- A gripper hangs from a fixed rod and turns under it; this housing is the turning half. 200 a year.
- Datum: the face of the gripper's lifting flange, z up. The flange has a 45 mm collar 4 mm high and four M8 threads on a 56.5 mm square.
- The rod is 20 mm, with a head 32 mm in diameter from z = 5 to 13. A 51104 thrust bearing, 35 × 10 mm, lies on the head.
- A bush, 26 mm outside and 20 mm long with a 3 mm flange, guides the rod at the top.
- An 8 mm cross pin through the rod at z = 55 must meet a 6 mm peg, 24 mm long, standing 20.5 mm from the axis, to limit the turn to 160° each way.
- A 6 mm valve plunger stands 61 mm from the axis. It ends at z = 10, against a 3.4 mm plate that two of the M8 screws hold on top of this housing's flange.
- Load: 1.4 kN hanging. Dust.

The collar, bearing, rod and bush share one axis, so the housing is turned from C45 bar and its bores are finished in one chucking. From below: 45.1 mm for the flange's collar, 35.1 mm for the bearing and the rod's head, and 26 mm for the bush.

The bearing's upper washer bears against a shoulder at z = 23. That ring has 431 mm² of area, so 1.4 kN presses on it with 3.25 MPa.

The top is at z = 46. The bush's flange then ends at 49, 2 mm under the cross pin. The peg is pressed 12 mm into a reamed hole and stands up to z = 58, in the pin's path.

A flange 100 mm in diameter and 10 mm thick takes the four M8 screws and stays 8 mm clear of the plunger. Above it the body tapers from 62 to 52 mm, which leaves room for the screw heads. It is blackened, so the bores keep their size.

CAD program (CadQuery, mm):

```python
"""Swivel housing."""

import cadquery as cq

SLIP = 0.1  # a bore is this much over the collar or bearing that slides into it
NIP = 0.02
BREAK = 0.5  # lead-in of bores and shaft ends
CLEAR = {3: 3.4, 4: 4.5, 6: 6.6, 8: 9, 10: 11, 12: 13.5, 20: 22}
THRUST_BEARING = (20, 35, 10)  # 51104
BUSH_20 = (20, 26, 20, 32, 3)
HOIST_CYLINDER = (80, 93, 43, 503, 72, 10, 45, 0, 20, 12)
REAR_COLLAR = 4
HANGER_HEAD = (32, 8)
SWIVEL_FLANGE, SWIVEL_CONE, SWIVEL_H, SWIVEL_FLOAT = (100, 10), (62, 52), 46, 5  # flange's diameter and thickness, taper's diameters, height; the rod's head starts at the last
SWIVEL_SCREWS = 56.5
SWIVEL_PEG = (6, 24, 12, 20.5)


def turned_section(*corners):
    """Half of a round piece about Z: corners (diameter, z), or (diameter, z, chamfer)."""
    spots = [cq.Vector(c[0] / 2, c[1]) for c in corners]
    points = []
    for k, (corner, spot) in enumerate(zip(corners, spots)):
        neighbours = (spots[k - 1], spots[(k + 1) % len(spots)])
        points += [spot + (other - spot).normalized() * corner[2] for other in neighbours] if len(corner) > 2 else [spot]
    return cq.Workplane("XZ").polyline(points).close()


(flange, thick), pilot, seat = SWIVEL_FLANGE, HOIST_CYLINDER[6] + SLIP, THRUST_BEARING[1] + SLIP
roof = SWIVEL_FLOAT + HANGER_HEAD[1] + THRUST_BEARING[2]
housing = turned_section(
    (pilot, 0, BREAK), (flange, 0, 1), (flange, thick, 1), (SWIVEL_CONE[0], thick), (SWIVEL_CONE[1], SWIVEL_H, BREAK), (BUSH_20[1], SWIVEL_H, BREAK), (BUSH_20[1], roof),
    (seat, roof), (seat, REAR_COLLAR + 0.5, BREAK), (pilot, REAR_COLLAR + 0.5),
).revolve(360, (0, 0, 0), (0, 1, 0))

screws = cq.Workplane("XY").rarray(SWIVEL_SCREWS, SWIVEL_SCREWS, 2, 2).circle(CLEAR[8] / 2).extrude(thick)

peg_radius, peg_depth = (SWIVEL_PEG[0] - NIP) / 2, SWIVEL_PEG[2] + 2
peg_hole = (
    cq.Workplane("XZ", origin=(0, -SWIVEL_PEG[3], SWIVEL_H))
    .polyline([(0, 0), (peg_radius, 0), (peg_radius, -peg_depth), (0, -peg_depth - 0.3 * SWIVEL_PEG[0])])
    .close()
    .revolve(360, (0, 0, 0), (0, 1, 0))
)

result = housing.cut(screws).cut(peg_hole)
```
